Background: in a robot's arm a servo motor, shaft down, drives a belt that runs along x. This part carries the motor on the arm's posts and lets the belt be tensioned.

From the motor's axis:

- Motor: 60 mm square, spigot Ø50 x 3, four M4 screws on Ø70 at 45°. They come from the motor's side through its flange.
- Four posts with Ø9 tops and M4 threads at (±27, ±44) mm, all at one height.
- Travel of ±2 mm along x.
- The pulley under the part is Ø55 over its flanges.
- Two sheet-metal legs stand on the same level between x = −16 and 16, from 34 mm outward on either side.
- The arm's walls are 53.9 mm to either side.
- Belt pull about 50 N at peak; dry indoors.
- 3,000 a year.

A flat plate does this, laser-cut from 4 mm S235 and zinc plated. The motor's 3 mm spigot stays within that thickness, in a hole of Ø50.3.

The screws come from the motor's side, so the plate is tapped M4; 4 mm gives more than five threads, plenty for a 50 N belt. The pulley is larger than the hole, so it goes onto the shaft after the plate.

Four ears reach out to the posts. Their slots let the screws' places shift by 2 mm each way along the belt, and the plate is clamped wherever the belt is taut.

Between the ears the plate is cut back to 31.5 mm from the axis, over a width of ±18 mm. The legs occupy ±16 mm, so the plate has its whole travel of 2 mm each way, with nothing to spare at the ends. The ears end at 51 mm, 2.9 mm short of the walls.

The model, in build123d:

```python
"""J3 motor plate."""

import math
from build123d import *

ARM2 = 275
PITCH = {3: 0.5, 4: 0.7, 5: 0.8, 6: 1, 8: 1.25, 10: 1.5, 12: 1.5}
CORE = {3: 2.5, 4: 3.3, 5: 4.2, 6: 5, 8: 6.8, 10: 8.5, 12: 10.5}
CLEAR = {3: 3.4, 4: 4.5, 5: 5.5, 6: 6.6}
PLATE = 4
FRAME60 = dict(side=60, corner=80, flange=6.5, circle=70, spigot=50, shaft=14, out=30, key=5, key_depth=3, keyway=9.3)  # 60 mm servo frame
LIFT_BELT = dict(pitch=3, teeth=190, small=54, large=54, width=9, z=286.5)  # pulls 50 N at peak thrust
DOWN = (Align.CENTER, Align.CENTER, Align.MAX)


def polar(r, degrees, x=0):
    return x + r * math.cos(math.radians(degrees)), r * math.sin(math.radians(degrees))


def circle_of(d, count, start=0, x=0):
    return [polar(d / 2, start + 360 * k / count, x) for k in range(count)]


def both_sides(points):
    return [(x, side * y) for x, y in points for side in (1, -1)]


def at(points, z):
    return [(x, y, z) for x, y in points]


def pitch_r(teeth, pitch):
    return teeth * pitch / (2 * math.pi)


def centres(belt):
    """The distance between the pulleys at which the belt is taut."""
    r1, r2, c = pitch_r(belt["small"], belt["pitch"]), pitch_r(belt["large"], belt["pitch"]), belt["teeth"] * belt["pitch"] / 3
    for _ in range(30):
        a = math.asin((r2 - r1) / c)
        c = (belt["teeth"] * belt["pitch"] - r1 * (math.pi - 2 * a) - r2 * (math.pi + 2 * a)) / (2 * math.cos(a))
    return round(c, 2)


LIFT_X = ARM2 - centres(LIFT_BELT)
MOTOR60_SCREWS = circle_of(FRAME60["circle"], 4, 45)
LIFT_POSTS = both_sides([(44, 44), (98, 44)])


def tapped(d, depth, through=False):
    """A tapped hole at each current location, with the drill three pitches deeper."""
    Cylinder(d / 2, depth, align=DOWN, mode=Mode.SUBTRACT)
    if not through:
        Cylinder(CORE[d] / 2, depth + 3 * PITCH[d], align=DOWN, mode=Mode.SUBTRACT)


def rounded(points, r):
    """An outline that is alike on both sides of x, from the corners of one side."""
    with BuildSketch() as outline:
        Polygon(*[(x, -y) for x, y in points], *points[::-1], align=None)
        fillet(outline.vertices(), r)
    return outline.sketch


def slots(points, travel=4):
    with Locations(*points):
        SlotCenterToCenter(travel, CLEAR[4], mode=Mode.SUBTRACT)


def holes(points, d):
    with Locations(*points):
        Circle(d / 2, mode=Mode.SUBTRACT)


def shifted(points, x, y=0):
    return [(u + x, v + y) for u, v in points]


def lift_plate_sketch():
    with BuildSketch() as sheet:
        add(rounded([(-31, 31), (-36, 37), (-36, 51), (-18, 51), (-18, 31.5), (18, 31.5), (18, 51), (36, 51), (36, 37), (31, 31)], 2.5))
        holes([(0, 0)], FRAME60["spigot"] + 0.3)
        slots(shifted(LIFT_POSTS, -LIFT_X))
    return sheet.sketch


sketch = lift_plate_sketch()
thick = PLATE
taps = [(4, MOTOR60_SCREWS)]

with BuildPart() as piece:
    extrude(sketch, amount=thick, dir=(0, 0, 1))
    for d, points in taps:
        with Locations(*at(points, thick)):
            tapped(d, thick, through=True)

result = piece.part
```
